A carton lift's chains lengthen as they wear. Each has an idler wheel on a swinging arm, which a spring rod pushes to keep the chain tight. Design the arm's body.

- Pivot: a bearing tube of 55 mm outside diameter, held square in the arm.
- Idler: its stub has a 35 mm spigot, on an axis 230 mm from the pivot. The wheel's middle runs 58 mm from the arm's face.
- Spring rod: turns on a shoulder screw with an M12 thread 18 mm long, 115 mm from the pivot and 10° to one side of the line to the idler.
- Load: the chain pulls across the arm at the idler with 1.3 kN in service and 3 kN in a jam.
- Room: 50 mm to each side of the line between the axes, and 16.5 mm in thickness, as the next arm's bearing tube follows on the same pivot.
- Dry hall; 120 a year.

The wheel overhangs, so twist stresses the arm more than bending does. In a jam the twist is 3,000 N × (58 + 7.5) mm = 197 N m.

I take a flat link of S235, 15 mm thick and 76 wide, with round ends. On the wider side of the rod's hole 52 mm of width is left, and if that carries all the twist, the shear is 197,000 ÷ (0.27 × 52 × 15²) = 62 MPa, which mild steel bears easily. The thickness also gives the M12 screw 15 mm of thread, 1.25 diameters.

Laser cutting suits a flat outline at 120 a year. The openings for tube and spigot are 55.3 and 35.3 mm, so both drop in and are then welded. About 10 mm of steel stays round the tube. The screw's hole is drilled and tapped after cutting, 113 mm along and 20 mm off the centre line.

The part in FreeCAD (millimetres):

```python
"""Swing arm. From its pivot along +x to its idler."""

import math

import FreeCAD as App
import Part
from FreeCAD import Vector

SWING_L = 230
SWING_W = 76
SWING_T = 15
BOSS_D = 55
ROD_R, ROD_LEAD = 115, 10  # the rod's pin on the arm: radius, and degrees ahead of the idler
ROD_PIN_M = 12
STUB_SPIGOT = 35


def drill(shape, x, y, d):
    return shape.cut(Part.makeCylinder(d / 2, SWING_T + 2, Vector(x, y, -1)))


r = SWING_W / 2
outline = Part.Wire([
    Part.LineSegment(Vector(0, -r, 0), Vector(SWING_L, -r, 0)).toShape(),
    Part.Arc(Vector(SWING_L, -r, 0), Vector(SWING_L + r, 0, 0), Vector(SWING_L, r, 0)).toShape(),
    Part.LineSegment(Vector(SWING_L, r, 0), Vector(0, r, 0)).toShape(),
    Part.Arc(Vector(0, r, 0), Vector(-r, 0, 0), Vector(0, -r, 0)).toShape(),
])
arm = Part.Face(outline).extrude(Vector(0, 0, SWING_T))

arm = drill(arm, 0, 0, BOSS_D + 0.3)
arm = drill(arm, SWING_L, 0, STUB_SPIGOT + 0.3)

lead = math.radians(-ROD_LEAD)
arm = drill(arm, ROD_R * math.cos(lead), ROD_R * math.sin(lead), ROD_PIN_M)

result = arm
Part.show(result)
```
